Behind each camera eye of a robot head, two flat ribbons must be held so that the eye's movement never pulls on their sockets; allow 5 N. From the rear face of the camera carrier, two sensor boards (21 wide, 15 high, 1.2 thick) are centred 8.5 mm above and below the middle, their sockets end 3.7 mm back, and the ribbons, 10 wide and 2.5 thick, run straight back from them at the same heights. Two M2 screws pass 15 mm to each side of the middle, a 2.5 mm wide cable tie is at hand, and everything must go through a round opening of 39 mm. Ten are needed a year.

The tie needs something firm between the ribbons to pull them against. Their inner faces are 17 − 2.5 = 14.5 mm apart, so a nose of just that height and 10 mm width fills the gap, and the ribbons stay straight from socket to tie.

The nose stands on a bar 36 mm long, 6 high and 4 thick, which goes through the 39 mm opening and takes the two M2 screws that are there anyway. A notch 22 mm wide and 1.6 deep lets the bar bridge the boards with 0.4 mm of air, so no clamping force reaches them.

The nose is 5.5 mm long. A 1 mm lip on each side of its end leaves 4.5 mm for the 2.5 mm tie and keeps it from sliding off. The edges that the ribbons leave over are rounded by 1 mm.

Bar, nose and lips point different ways, which suits printing in PA12 powder.

The part in build123d (millimetres):

```python
"""Ribbon saddle. The origin lies in the middle of the eye, 4 mm in front of the camera carrier's rear face; y points to the rear and z up."""

from functools import cache
from typing import NamedTuple
from build123d import *

CLEARANCE = {2: 2.4, 2.5: 2.9, 3: 3.4, 4: 4.5, 5: 5.5}
CAP_HEAD = {2: 3.8, 2.5: 4.5, 3: 5.5, 4: 7, 5: 8.5}
CAP = "ISO4762"
SUNK = "ISO10642"
SUNK_HEAD = 2.24  # diameters
LEAD = 0.3  # lead-in chamfer of seats, spigots and shaft ends
TIE_T = 1
LENS_Z = 8.5
MOUNT_FRONT = -9
MOUNT_BACK = 4
EYE_SCREW_X = 15
SENSOR = (21, 15, 1.2)
RIBBON_W = 10
RIBBON_CORES = 4
RIBBON_T = RIBBON_W / RIBBON_CORES
SADDLE_W = 6
SADDLE_T = 4
SADDLE_NOSE = 5.5
SADDLE_LIP = 1
UP, DOWN, LEFT, RIGHT, FRONT, BACK = (Vector(v) for v in ((0, 0, 1), (0, 0, -1), (-1, 0, 0), (1, 0, 0), (0, -1, 0), (0, 1, 0)))


def facing(origin, way, across=None):
    return Plane(origin=origin, z_dir=way, x_dir=across).location


def carry(frame, point):
    return (frame * Pos(Vector(point))).position


def swing(frame, way):
    return carry(frame, way) - frame.position


class Screws(NamedTuple):
    points: list  # on the joint face
    way: Vector  # toward the heads
    d: float
    length: float
    grip: float  # joint face to the seat of the heads
    kind: str = CAP

    def on(self, frame):
        return self._replace(points=[carry(frame, p) for p in self.points], way=swing(frame, self.way))

    def at(self, height):
        return [Vector(p) + self.way * height for p in self.points]


def holes(points, way, d, depth, kind="drill", through=False, core=0, thread=0, pitch=0, sink=0):
    """Round holes that enter at the points and run against way. A drill leaves its point; a tap and a reamer leave their core hole below them."""
    r, full = d / 2, thread or depth
    mouth = sink / 2 - r if sink else LEAD if kind == "seat" else 0
    wall = [(r + mouth, 0), (r, -mouth)] if mouth else [(r, 0)]
    if through or kind in ("seat", "recess"):
        floor = [(r, -depth), (0, -depth)]
    else:
        floor = ([(r, -full)] if core else []) + [((core or d) / 2, -z) for z in ((full, depth) if core else (depth,))] + [(0, -depth - 0.3 * (core or d))]
    tool = Solid.revolve(Plane.XZ * Face(Wire.make_polygon([(0, 0), *wall, *floor])), 360, Axis.Z)
    with Locations(*[facing(p, way) for p in points]):
        add(tool, mode=Mode.SUBTRACT)


def passed(screws, wall=0, under=0):
    """The clearance holes of a screwed joint, in the piece that reaches from under to wall; heads that sit lower are counterbored."""
    wall = wall or screws.grip
    holes(screws.at(wall), screws.way, CLEARANCE[screws.d], wall - under, through=True, sink=SUNK_HEAD * screws.d * (screws.kind == SUNK))
    if wall > screws.grip:
        holes(screws.at(wall), screws.way, CAP_HEAD[screws.d] + 0.5, wall - screws.grip, "recess")


EYE_SCREWS = Screws([(x, MOUNT_FRONT, 0) for x in (-EYE_SCREW_X, EYE_SCREW_X)], BACK, 2, 20, MOUNT_BACK + SADDLE_T - MOUNT_FRONT)


@cache
def make_ribbon_saddle():
    """It bridges the sensor boards. Its nose stands between the two ribbons, and a lip on each side keeps their tie on."""
    root, high = MOUNT_BACK + SADDLE_T, 2 * LENS_Z - RIBBON_T
    with BuildPart() as saddle:
        with BuildSketch(Plane.XZ.offset(-MOUNT_BACK)):
            SlotCenterToCenter(2 * EYE_SCREW_X, SADDLE_W)
        extrude(amount=-SADDLE_T)
        with Locations((0, MOUNT_BACK, 0)):
            Box(SENSOR[0] + 1, SENSOR[2] + 0.4, SADDLE_W, align=(Align.CENTER, Align.MIN, Align.CENTER), mode=Mode.SUBTRACT)
        with Locations((0, root, 0)):
            Box(RIBBON_W, SADDLE_NOSE, high, align=(Align.CENTER, Align.MIN, Align.CENTER))
        fillet(saddle.edges().filter_by(Axis.X).group_by(Axis.Y)[-1], SADDLE_LIP)
        with Locations((0, root + SADDLE_NOSE, 0)):
            Box(RIBBON_W + 2 * TIE_T, SADDLE_LIP, high - 4 * SADDLE_LIP, align=(Align.CENTER, Align.MAX, Align.CENTER))
        passed(EYE_SCREWS, under=MOUNT_BACK - MOUNT_FRONT)
    return saddle.part


result = make_ribbon_saddle()
```
